- When the supply to an air regulator is vented, a ball check lets outlet air flow back. This part closes the check's bore from below, carries its spring and lets the air out.
- Body: smooth bore 5.00 mm, open downward, in die-cast aluminium. Heights count from its mouth. At 14 mm the bore ends in a seat with a 2.5 mm hole.
- Ball: 4 mm, held up against that seat.
- Spring: 4.0 mm outside, 3.2 mm inside, standing from 4 to 12 mm. It pushes with about 0.3 N.
- Load: outlet air of up to 12 bar may push the part out of its bore, with 1.2 MPa × 19.6 mm² = 24 N at most.
- Damp air with some condensate, 0 to 50 °C. No servicing.
- 20,000 a year.

A plain ring is enough here, held by its own press fit. I turn it from free-cutting brass bar, which withstands damp air and needs no coating.

The outside is 5.04 mm for the 5.00 mm bore. Over some 3.7 mm of contact, or 58 mm², the 24 N thrust needs a pressure of only 24 / (0.1 × 58) = 4 MPa at 0.1 friction. A 0.3 mm chamfer on the upper end leads the bush in.

It is 4 mm long, so pressed in flush it puts the spring's foot at the right height.

The hole is 2.5 mm, as wide as the one in the ball's seat, so the bush is no tighter a passage than the seat. It is also smaller than the spring's 3.2 mm inside, so the last coil stands wholly on the end face, and the 4 mm ball cannot drop out.

CAD program (OpenSCAD, mm):

```openscad
// Check bush.

$fn = 96;

LEAD_IN = 0.3;
CHECK_SEAT = 2.5;
BUSH_D = 5.04;
BUSH_L = 4;

d = BUSH_D;
bore = CHECK_SEAT;
length = BUSH_L;

rotate_extrude()
    polygon([
        [bore / 2, 0],
        [d / 2, 0],
        [d / 2, length - LEAD_IN],
        [d / 2 - LEAD_IN, length],
        [bore / 2, length]
    ]);
```
